A cutting spindle of a robotic mower, 80,000 a year, turns at 3,200 rpm on an 8 mm shaft in two 608 bearings, and a screw in the shaft's end pulls a hub against the lower inner ring with up to 2,000 N. This part sits on the shaft between the two inner rings, which are about 12.5 mm across at their faces, inside a fixed tube of 20 mm bore. The shoulders behind the outer rings are 19.8 mm apart, the balls must not feel the screw's force, and the assembly line can't shim.

If the inner rings could move closer together than the outer ones, the screw would load the balls. I make the spacer 20 mm long, 0.2 mm more than the distance between the shoulders. The inner rings then stop on steel, the lower outer ring stays free of its shoulder, and no shim is needed.

The bore is 8.1 mm, so it slides over the shaft. The outside is 12 mm: it stays on the inner rings, clear of the seals, and has 4 mm of room to the fixed tube. The section is 62 mm², so 2,000 N gives 32 MPa, which hardly shortens it.

Only the length and the squareness of the ends matter. I turn it from bright free-cutting bar, drill it and face both ends to length, with a small chamfer on the outer edges.

CAD program (CadQuery, mm):

```python
"""Spindle spacer."""

import cadquery as cq

SPINDLE_Z = (94, 128)  # from the lower face of one 608 bearing to the upper face of the other
SPACER = (8.1, 12, SPINDLE_Z[1] - SPINDLE_Z[0] - 14)  # between the inner rings: bore, outside, length

bore, outside, length = SPACER
spacer = (
    cq.Workplane("XY")
    .circle(outside / 2)
    .extrude(length)
    .edges("%CIRCLE")
    .chamfer(0.3)
    .faces(">Z")
    .workplane(origin=(0, 0, length))
    .hole(bore)
)

result = spacer
```
